Design the wear adjuster's cam for a crimping tool. One per tool, 3,000 a year.

Datum: its own axis, with z = 0 at mid-thickness of the housing and the rear negative. The arm shifts along x, and y points to the index mark. The rear wall has a 16 mm hole from z = -13 to -4.1, with a 0.5 mm lead-in on its outer mouth. The front wall has a 9.5 mm hole from 4.1 to 13, with a 0.5 mm lead-in on its inner mouth. The part can only go in from behind.

Between the walls lies an arm 8 mm thick with a slot 13.2 mm wide, whose flank presses sideways with 8.8 kN. Turning the part must shift the arm by at least 1 mm, in five or more settings, with no step over 0.35 mm. The plumber turns it from behind with a screwdriver, against an index mark 10.75 mm from the axis.

An M4 screw with a dog point, 2.5 mm in diameter and 2 mm long, comes in radially from +x at z = -7.5. It must lock each setting and, backed off one turn (0.7 mm), still keep the part in.

Everything enters from behind, so the diameters step down: a 19 mm dial, a 15.95 mm journal, a 13 mm cam and a 9.45 mm tip. Cam and tip pass through the rear hole, and the dial stops on the wall.

The cam sits 0.6 mm off the axis. Six settings 30° apart move it 2 × 0.6 × sin 75° = 1.16 mm sideways, with 0.31 mm as the largest step.

The flank bears on a line, at about 2,500 MPa. The part is therefore turned from 16MnCr5, case-hardened to 58 HRC and ground on cam and journals.

The tip takes about half the load, 4.4 kN. Its root has a 0.6 mm radius, which fits inside the hole's lead-in.

Twelve flats, 13 mm across, are sunk in a groove 3 mm wide in the journal. The groove is about 1.5 mm deep, so a screw backed off 0.7 mm clears the corners and still holds the part in. The dial has a 2 mm screwdriver slot and six ticks.

CAD program (CadQuery, mm):

```python
"""Eccentric."""

import math

import cadquery as cq

ADJUSTER_PLAY = 0.05  # off journal and tip, to leave room for the phosphate
LEAD_IN = 0.5  # at the mouths of the housing's holes; the radius at the dial's root lies in it
BOSS_T = 26
RIVET_H = 1.8
TIP_D = 9.5
JOURNAL_D, CAM_D, THROW = 16, 13, 0.6
CAM_FOOT, CAM_TOP = -4.3, 3.9  # clear of the arm and of the front wall
TIP_ROOT_R = 0.6  # the tip carries half the cam's force; the lead-in of its hole clears the radius
DIAL_D, DIAL_T, DIAL_SLOT_W, DIAL_SLOT_L, DIAL_SLOT_DEPTH = 19, RIVET_H, 2, 10, 1.5
TICK_W, TICK_L, TICK_DEPTH = 1, 2.5, 0.3
LOCK_Z = -7.5
FLATS, FLATS_AF, FLATS_W = 12, 13, 3  # sunk in the journal: the lock screw holds one, and keeps the eccentric in
SETTINGS, SETTING_STEP = FLATS // 2, 360 / FLATS
SETTING = SETTING_STEP * (SETTINGS - 1) / 2  # the first, for a new tool; the other five shift the arm by up to 1.16 for wear
CENTRE_D, END_CHAMFER = 2.5, 0.4


def root_edge(d, z):
    """The circle of diameter d at height z, without the wider one around it."""
    return cq.selectors.BoxSelector((-d / 2, -d / 2, z - 0.1), (d / 2, d / 2, z + 0.1), boundingbox=True)


lock_flats = (
    cq.Workplane("XY", origin=(0, 0, LOCK_Z))
    .circle(JOURNAL_D)
    .polygon(FLATS, FLATS_AF / math.cos(math.pi / FLATS))
    .extrude(FLATS_W / 2, both=True)
)
centre = cq.Solid.makeCone(0, CENTRE_D / 2, CENTRE_D / 2, pnt=cq.Vector(0, 0, BOSS_T / 2 - CENTRE_D / 2))

back = (0, 0, -BOSS_T / 2 - DIAL_T)
dial_slot = cq.Workplane("XY", origin=back).slot2D(DIAL_SLOT_L, DIAL_SLOT_W).extrude(DIAL_SLOT_DEPTH)  # for a screwdriver
dial_ticks = (
    cq.Workplane("XY", origin=back)
    .polarArray((DIAL_D - TICK_L) / 2, 90 - SETTING, SETTING_STEP, SETTINGS, fill=False)
    .slot2D(TICK_L + TICK_W, TICK_W)
    .extrude(TICK_DEPTH)
)

eccentric = (
    cq.Workplane("XY", origin=back)
    .circle(DIAL_D / 2)
    .extrude(DIAL_T)
    .faces(">Z")
    .workplane()
    .circle((JOURNAL_D - ADJUSTER_PLAY) / 2)
    .extrude(CAM_FOOT + BOSS_T / 2)
    .faces(">Z")
    .workplane()
    .moveTo(0, THROW)
    .circle(CAM_D / 2)
    .extrude(CAM_TOP - CAM_FOOT)
    .faces(">Z")
    .workplane()
    .circle((TIP_D - ADJUSTER_PLAY) / 2)
    .extrude(BOSS_T / 2 - CAM_TOP)
    .faces("<Z or >Z")
    .edges()
    .chamfer(END_CHAMFER)
    .edges(root_edge(JOURNAL_D, -BOSS_T / 2))
    .fillet(LEAD_IN)
    .edges(root_edge(TIP_D, CAM_TOP))
    .fillet(TIP_ROOT_R)
    .cut(cq.Workplane(obj=centre))
    .cut(lock_flats)
    .cut(dial_slot)
    .cut(dial_ticks)
)

result = eccentric
```
